On the lid of a pool cleaning robot a finger paddle turns on a pin to free two hooks. This bracket joins pin, spring and lid, and limits the paddle's swing.

Datum: the pin's axis at mid-width, y rearward, z up, in mm.
- Pin: 3 mm, 110 long, fixed here and free in the latch.
- Latch: arms inside faces at x ±50.5; the paddle's flat underside passes 4.2 from the axis, tilted up 5° to the rear at rest and 20° down to the rear when pulled. Behind the pin a skirt hangs from the paddle over x ±39; when pulled, its lower edge swings in to y 3.5, z −7.2.
- Torsion spring: 1 mm wire, coil 5.6 across and 7.5 long, at x 31.5. One leg lifts the paddle's heel, the other needs a wall in front. 5.5 N at the paddle's edge.
- Lid: flat seat at z −12.5, ST2.9 screws from below at x ±43, y 0; lid ribs end at y −8.4.
- Wet, in sun; 20,000 a year.

Rather than add stops, I let the two outer lugs do that work. Their tops are gables with one slope at 5° and the other at −20°, and the paddle's flat underside lies on one or the other. They stand close beside the latch's arms, where the paddle is stiff.

The bracket is an ASA moulding, 100.2 mm wide, with 0.4 mm to each arm. Its base is 2.5 mm thick. The outer lugs are 3 mm thick and grip the pin in holes 0.06 mm under its size. Between them six open cradles support it from below.

Two cradles stand 9.5 mm apart and leave the spring's coil 2 mm of room. A low wall along the front takes its fixed leg. Bosses at x ±43 take the screws from the lid. All lugs draw upward, and two side pins core the pin's holes.

The model, in FreeCAD:

```python
"""Latch carrier."""

import FreeCAD as App
import Part
from FreeCAD import Vector
from math import cos, pi, radians, sin, tan

DRAFT = 0.7
ST29 = dict(pilot=2.3, boss=6.2)
UP, DOWN = Vector(0, 0, 1), Vector(0, 0, -1)


def lean(height, draft=DRAFT):
    return height * tan(radians(draft))


def outline(x0, x1, y0, y1, z, r=0):
    """A rectangular wire at height z, with round corners if r is given."""
    if not r:
        return Part.makePolygon([Vector(x0, y0, z), Vector(x1, y0, z), Vector(x1, y1, z), Vector(x0, y1, z), Vector(x0, y0, z)])
    centres = [(x1 - r, y1 - r), (x0 + r, y1 - r), (x0 + r, y0 + r), (x1 - r, y0 + r)]
    arcs = [Part.ArcOfCircle(Part.Circle(Vector(u, v, z), UP, r), i * pi / 2, (i + 1) * pi / 2) for i, (u, v) in enumerate(centres)]
    edges = []
    for i, arc in enumerate(arcs):
        edges.append(arc.toShape())
        edges.append(Part.LineSegment(arc.EndPoint, arcs[(i + 1) % 4].StartPoint).toShape())
    return Part.Wire(edges)


def block(x0, x1, y0, y1, z0, z1, draft=DRAFT, r=0):
    """A pad with these sizes at z0 that narrows by its draft toward z1."""
    less = lean(z1 - z0, draft)
    bottom = outline(x0, x1, y0, y1, z0, r)
    top = outline(x0 + less, x1 - less, y0 + less, y1 - less, z1, max(r - less, 0.3) if r else 0)
    return Part.makeLoft([bottom, top], True, True)


def boss(tip, inward, screw, length):
    """A screw boss, from its tip to its root."""
    r = screw["boss"] / 2
    return Part.makeCone(r, r + lean(length), length, tip, inward)


def pilot(mouth, inward, screw, depth):
    """The cored hole for a tapping screw, with its lead-in."""
    r = screw["pilot"] / 2
    lead_in = Part.makeCone(r + 0.5, r + 0.05, 0.6, mouth, inward)
    return lead_in.fuse(Part.makeCone(r + 0.05, r - 0.07, depth - 0.6, mouth + inward * 0.6, inward))


def pair(solid):
    return [solid, solid.mirror(Vector(0, 0, 0), Vector(1, 0, 0))]


HINGE_PIN = 3
POCKET_Z = 188
LATCH_PIVOT, LATCH_TILT, LATCH_LIFT = (-40, 200.5), 5, 25
LATCH_ARM_X = (50.5, 54.5)
CARRIER_SCREW = (43, -40)
PADDLE_UNDER = 4.2
SPRING_X, SPRING_BAY = 31.5, 9.5  # beside an arm, where the paddle is stiff; room between the pin's cradles
CARRIER_FRONT = -6


def make_latch_carrier():
    """About the latch's pivot; the gables of its lugs are the paddle's two stops."""
    base, half, x = POCKET_Z - LATCH_PIVOT[1], LATCH_ARM_X[0] - 0.4, CARRIER_SCREW[0]
    gable = lambda y, tilt: (y, (PADDLE_UNDER - 0.03) / cos(radians(tilt)) + y * tan(radians(tilt)))
    ridge = -(PADDLE_UNDER - 0.03) * sin(radians(LATCH_TILT - LATCH_LIFT / 2)) / cos(radians(LATCH_LIFT / 2))

    plate = block(-half, half, CARRIER_FRONT - 2, 5, base, base + 2.5, 1, 1)
    wall = block(-half + 1, half - 1, CARRIER_FRONT - 1.9, CARRIER_FRONT + 0.2, base + 2, -4.5)

    lugs = pair(block(half - 3.1, half - 0.1, CARRIER_FRONT - 1.5, 4.8, base + 2, 6))
    for u in (8.5, SPRING_X - SPRING_BAY / 2 - 2.5, SPRING_X + SPRING_BAY / 2):  # cradles of the pin
        lugs += pair(block(u, u + 2.5, CARRIER_FRONT - 1.5, 2.8, base + 2, 0.5))
    profile = [(-9, base), (6, base), gable(6, LATCH_TILT - LATCH_LIFT), gable(ridge, LATCH_TILT), gable(-9, LATCH_TILT), (-9, base)]
    gables = Part.Face(Part.makePolygon([Vector(-60, y, z) for y, z in profile])).extrude(Vector(120, 0, 0))
    lugs = [lug.common(gables) for lug in lugs]

    bosses = pair(boss(Vector(x, 0, -3.5), DOWN, ST29, -base - 5))
    carrier = plate.multiFuse([wall] + lugs + bosses).removeSplitter()

    for hole in pair(pilot(Vector(x, 0, base), UP, ST29, 7.5)):
        carrier = carrier.cut(hole)
    carrier = carrier.cut(Part.makeCylinder((HINGE_PIN - 0.06) / 2, 120, Vector(-60, 0, 0), Vector(1, 0, 0)))
    carrier = carrier.cut(Part.makeBox(2 * x, 3.2, 3.6, Vector(-x, -1.6, -1.6)))
    return carrier.removeSplitter()


result = make_latch_carrier()
Part.show(result)
```
